At a rate of 200,000 a year, we need the gear that turns a pet ball's shell against its motor core and carries one end of that core. Taking the ball's centre as datum and z as the axis, a 10-tooth pinion (module 0.5, 20 degrees, shift +0.3) turns at x = 10 from z = -14.8 to -11.5; nylon bearings of 6.2 mm bore (z = -18 to -15) and 5.0 mm bore (z = -13.3 to -11.2) hold the gear, and the shell has a 4.6 mm square socket, 4.6 mm deep from z = -18.5, with V-shaped valleys along its diagonals at the mouth. The ratio is 3:1, the teeth see 1.8 N, the socket pulls sideways with 2.8 N at 1,700 rpm, and the owner must be able to lift the core out and drop it back in at any angle.

Running in two nylon bearings calls for acetal, and moulding joins gear, journals and drive stub in one piece. The ratio gives 30 teeth; a shift of -0.3 balances the pinion's and keeps the centres at 10 mm.

The teeth are 2.6 mm wide on a web only 1 mm thick, which avoids a heavy section and makes room for the upper bearing. Journals of 6.0 and 4.8 mm run 0.2 mm clear. A low 8 mm collar below and the web above face the two bearings with 0.2 mm each, so the wheel is trapped between them.

The stub is 4.5 mm square, 0.1 mm clear in its socket. Its end has ridges along the diagonals, which slide down the socket's valleys and turn the square into line. A hole of 2.4 mm from the top cores out the thick shaft so that it sinks less as it cools.

The model, in CadQuery:

```python
"""Gear wheel."""

import math
import cadquery as cq

DRAFT = 1
BLEND = 0.4
SMALL_BLEND = 0.2
LEAD_IN = 0.3
RUN_CLEAR = 0.2
SQUARE = 4.5
SQUARE_L = 4.6
SOCKET_Z = -18.5
CROWN_SLOPE = 0.6
SOCKET_MOUTH_D = 8.2
WHEEL_BORE_D = 6.2
MODULE = 0.5
WHEEL_TEETH = 30
PRESSURE_ANGLE = 20
SHIFT = 0.3  # outward on the pinion, inward on the wheel
DEDENDUM = 1.5
WHEEL_THINNED = 0.11
WHEEL_Z, WHEEL_FACE, WHEEL_WEB = -14.5, 2.6, 1
WHEEL_RIM_D, WHEEL_COLLAR_D, WHEEL_COLLAR_H = 10.4, 8, 0.3
WHEEL_HUB_D, WHEEL_HUB_TOP, WHEEL_HOLLOW_D = 5, -11.6, 2.4


def lean(height, angle=DRAFT):
    return abs(height) * math.tan(math.radians(angle))


def turned(*steps):
    """A solid of revolution about z. A step is a corner (r, z)."""
    return cq.Workplane("XZ").polyline(steps).close().revolve(360, (0, 0, 0), (0, 1, 0))


def circles(form, *corners):
    """The edges that these corners (r, z) of a turned form make."""
    return form.edges("%CIRCLE").filter(lambda e: any(math.dist((e.radius(), e.Center().z), corner) < 0.01 for corner in corners))


def crown(tip):
    """Two vees along the drive square's diagonals, with their edges at this height."""
    half = SOCKET_MOUTH_D / 2
    shoulder, top = tip + half * CROWN_SLOPE * math.sqrt(2), tip + 2 * SQUARE_L
    vee = (
        cq.Workplane("XZ")
        .polyline([(0, tip), (half, shoulder), (half, top), (-half, top), (-half, shoulder)])
        .close()
        .extrude(half + 1, both=True)
    )
    return vee.rotate((0, 0, 0), (0, 0, 1), 45).union(vee.rotate((0, 0, 0), (0, 0, 1), -45))


def gear(teeth, shift, thinned, z, height):
    """Involute spur teeth, the first on +x."""
    angle = math.radians(PRESSURE_ANGLE)
    pitch = MODULE * teeth / 2
    base, tip, root = pitch * math.cos(angle), pitch + MODULE * (1 + shift), pitch - MODULE * (DEDENDUM - shift)
    involute = lambda a: math.tan(a) - a
    thick = MODULE * (math.pi / 2 + 2 * shift * math.tan(angle)) - thinned
    half = lambda r: thick / (2 * pitch) + involute(angle) - involute(math.acos(min(1, base / r)))
    radii = [base + (tip - base) * (k / 5) ** 1.5 for k in range(6)]
    at = lambda r, a: (r * math.cos(a), r * math.sin(a))
    step = 2 * math.pi / teeth
    outline = cq.Workplane("XY", origin=(0, 0, z)).moveTo(*at(root, -half(base)))
    for k in range(teeth):
        a = k * step
        outline = (
            outline.lineTo(*at(base, a - half(base)))
            .spline([at(r, a - half(r)) for r in radii[1:]], includeCurrent=True)
            .threePointArc(at(tip, a), at(tip, a + half(tip)))
            .spline([at(r, a + half(r)) for r in radii[-2::-1]], includeCurrent=True)
            .lineTo(*at(root, a + half(base)))
            .threePointArc(at(root, a + step / 2), at(root, a + step - half(base)))
        )
    return (
        outline.close()
        .extrude(height)
        .edges("|Z")
        .filter(lambda e: math.hypot(e.Center().x, e.Center().y) < root + 0.01)
        .fillet(0.3 * MODULE)
    )


web_top, hub, journal, collar = WHEEL_Z + WHEEL_WEB, (WHEEL_HUB_D - RUN_CLEAR) / 2, (WHEEL_BORE_D - RUN_CLEAR) / 2, WHEEL_COLLAR_D / 2
rim, rim_top = WHEEL_RIM_D / 2, WHEEL_Z + WHEEL_FACE
rim_foot = rim - lean(WHEEL_FACE - WHEEL_WEB, 3)
hollow, hollow_end = WHEEL_HOLLOW_D / 2, SOCKET_Z - 2

stub = (
    cq.Workplane("XY", origin=(0, 0, SOCKET_Z))
    .rect(SQUARE, SQUARE)
    .extrude(-SQUARE_L)
    .edges("|Z")
    .fillet(0.6)
    .intersect(crown(SOCKET_Z - SQUARE_L - 0.1))  # pointed at its four corners
)

wheel = gear(WHEEL_TEETH, -SHIFT, WHEEL_THINNED, WHEEL_Z, WHEEL_FACE)
wheel = wheel.cut(turned((0, web_top), (rim_foot, web_top), (rim, rim_top), (0, rim_top)))
wheel = wheel.union(
    turned((0, SOCKET_Z), (journal - 0.05, SOCKET_Z), (journal, SOCKET_Z + LEAD_IN), (journal, WHEEL_Z - WHEEL_COLLAR_H), (collar, WHEEL_Z - WHEEL_COLLAR_H),
           (collar, web_top), (hub, web_top), (hub, WHEEL_HUB_TOP - 0.2), (hub - LEAD_IN, WHEEL_HUB_TOP), (0, WHEEL_HUB_TOP))
)
wheel = circles(wheel, (rim_foot, web_top)).fillet(BLEND)
wheel = circles(wheel, (journal, WHEEL_Z - WHEEL_COLLAR_H), (collar, WHEEL_Z), (hub, web_top)).fillet(SMALL_BLEND)
wheel = wheel.union(stub)
wheel = wheel.cut(
    turned((0, hollow_end), (hollow - lean(WHEEL_HUB_TOP - hollow_end), hollow_end), (hollow, WHEEL_HUB_TOP), (0, WHEEL_HUB_TOP))
)

result = wheel
```
